Two of these parts, side by side, form the spine of a gripper tool on a robot's wrist. Each ties a rear plate to a front plate that carries the tool's slide. Measure x from the rear plate and z from the underside.

- Length between the plates: 222 mm.
- Each end plate has two M4 screws, at z 12.5 and 34.5, which reach 7 mm into this part.
- A sheet floor is screwed on from below with M3 at x 61 and 161.
- A hose clip's M3 post stands on the side at x 111, z 16.5.
- Room: 45 mm high, 10 mm thick.
- Hoses and leads must be able to cross through it.
- The pair carries up to 40 N m of bending.
- Keep it light; it rides on the wrist.
- 1,000 a year.

The spine needs height for stiffness but little metal in the middle, so each web is a ladder cut from 8 mm 6061 plate, 42.5 mm high. Laser cutting gives the outline and windows in one pass. Only the threads need a jig afterwards.

Four windows, 40 by 26.5 mm with 8 mm corner radii, leave chords 8 mm high above and below. Half of the 40 N m puts 20,000 / 34.5 = 580 N into each chord, or 9 MPa over its 64 mm². Hoses and leads pass through the windows.

The posts between the windows are 10 mm wide and stand where the other parts need them: the floor's M3 threads lie under two, and the clip's thread goes through the third. The ends stay solid for 16 mm, which leaves room for the M4 threads and their drill run-out. Eight millimetres of thickness puts 2 mm of metal on either side of an M4. The web is painted with its threads masked.

The part in build123d (millimetres):

```python
"""Web. The rear plate's face is at x = 37 here and the web's underside at z = 19.5, so take these off to get the brief's x and z."""

import math
from collections import namedtuple
from build123d import *

PITCH = {2: 0.4, 2.5: 0.45, 3: 0.5, 4: 0.7, 5: 0.8, 6: 1, 8: 1.25}
CAP = "ISO4762"
BUTTON = "ISO7380"
Screws = namedtuple("Screws", "kind d length axis spots seat way")


def grid(us, vs):
    return tuple((u, v) for u in us for v in vs)


def pair(half, middle=0):
    return middle - half, middle + half


def rect(us, vs, r=0):
    """Corners (u, v, radius) of a rectangle."""
    return (us[0], vs[0], r), (us[1], vs[0], r), (us[1], vs[1], r), (us[0], vs[1], r)


SPACER_END = 27
HOUSING_X = (37, 259)
HOUSING_Z = (18, 66)
HOUSING_T = 1.5
FRONT_END = 269
WEB_Y, WEB_T, WEB_TOP = 21, 8, 62
FLOOR_TOP = HOUSING_Z[0] + HOUSING_T
WEB_SPOTS = grid(pair(WEB_Y), (32, 54))
WEB_REAR_SCREWS = Screws(CAP, 4, 12, "x", WEB_SPOTS, SPACER_END + 5, 1)
WEB_FRONT_SCREWS = Screws(CAP, 4, 12, "x", WEB_SPOTS, FRONT_END - 5, -1)
FLOOR_SCREWS = Screws(BUTTON, 3, 6, "z", grid((98, 198), pair(WEB_Y)), HOUSING_Z[0], 1)
WEB_POST = Screws(None, 3, 6, "y", ((148, 36),), WEB_Y + WEB_T / 2, -1)
WAY = {"x": Vector(1, 0, 0), "y": Vector(0, 1, 0), "z": Vector(0, 0, 1)}
HERE = Location()


def point(axis, u, v, h):
    """The point h along an axis, with (u, v) on the other two in their order."""
    return Vector({"x": (h, u, v), "y": (u, h, v), "z": (u, v, h)}[axis])


def frame(origin, z, x=None):
    return Location(Plane(origin, x_dir=x, z_dir=z))


UP = (Align.CENTER, Align.CENTER, Align.MIN)


def outline(axis, corners, h, inset=0):
    """A sketch across an axis at h, through counter-clockwise corners (u, v) or (u, v, radius), moved in by inset."""
    spots, turns = [Vector(c[0], c[1]) for c in corners], []
    for k, corner in enumerate(corners):
        come, go = (spots[k] - spots[k - 1]).normalized(), (spots[(k + 1) % len(spots)] - spots[k]).normalized()
        angle = math.atan2(come.cross(go).Z, come.dot(go))
        inward = Vector(-(come + go).Y, (come + go).X).normalized()
        tip = spots[k] + inward * (inset / math.cos(angle / 2))
        r = max(corner[2] - math.copysign(1, angle) * inset, 1) if len(corner) > 2 and corner[2] else 0
        leg = r * abs(math.tan(angle / 2))
        middle = tip + inward * math.copysign(r / math.cos(angle / 2) - r, angle)
        turns.append([point(axis, p.X, p.Y, h) for p in (tip - come * leg, middle, tip + go * leg)])
    edges = []
    for k, (start, middle, end) in enumerate(turns):
        last = turns[k - 1][2]
        if (start - last).length > 1e-5:
            edges.append(Edge.make_line(last, start))
        if (end - start).length > 1e-5:
            edges.append(Edge.make_three_point_arc(start, middle, end))
    return Face(Wire(edges))


def boss(axis, corners, a, b, inset=0, mode=Mode.ADD):
    extrude(outline(axis, corners, min(a, b), inset), amount=abs(b - a), dir=WAY[axis], mode=mode)


def pocket(axis, corners, a, b, inset=0):
    boss(axis, corners, a, b, inset, Mode.SUBTRACT)


def posts(axis, spots, d, a, b, at=HERE, mode=Mode.ADD):
    with Locations(*[at * frame(point(axis, u, v, min(a, b)), WAY[axis]) for u, v in spots]):
        Cylinder(d / 2, abs(b - a), align=UP, mode=mode)


def holes(axis, spots, d, a, b, at=HERE):
    posts(axis, spots, d, a, b, at, Mode.SUBTRACT)


def thread_end(screws):
    return screws.seat + screws.way * (screws.length + 1.6 * PITCH[screws.d])


def tapped(screws, face, through=None, at=HERE):
    """Threads for a set of screws, from a face: blind, with the drill's run-out, or right through."""
    end = thread_end(screws) if through is None else through
    holes(screws.axis, screws.spots, screws.d, face, end, at)
    if through is None:
        holes(screws.axis, screws.spots, screws.d - PITCH[screws.d], end, end + screws.way * 1.6 * PITCH[screws.d], at)


def web_blank():
    with BuildPart() as web:
        boss("y", rect(HOUSING_X, (FLOOR_TOP, WEB_TOP)), *pair(WEB_T / 2, WEB_Y))
        for x in (73, 123, 173, 223):
            pocket("y", rect(pair(20, x), (FLOOR_TOP + 8, WEB_TOP - 8), 8), *pair(WEB_T / 2, WEB_Y))
    return web.part


with BuildPart() as web:
    add(web_blank())
    tapped(WEB_REAR_SCREWS, HOUSING_X[0])
    tapped(WEB_FRONT_SCREWS, HOUSING_X[1])
    tapped(FLOOR_SCREWS, FLOOR_TOP)
    tapped(WEB_POST, WEB_POST.seat, WEB_POST.seat - WEB_T)

result = web.part
```
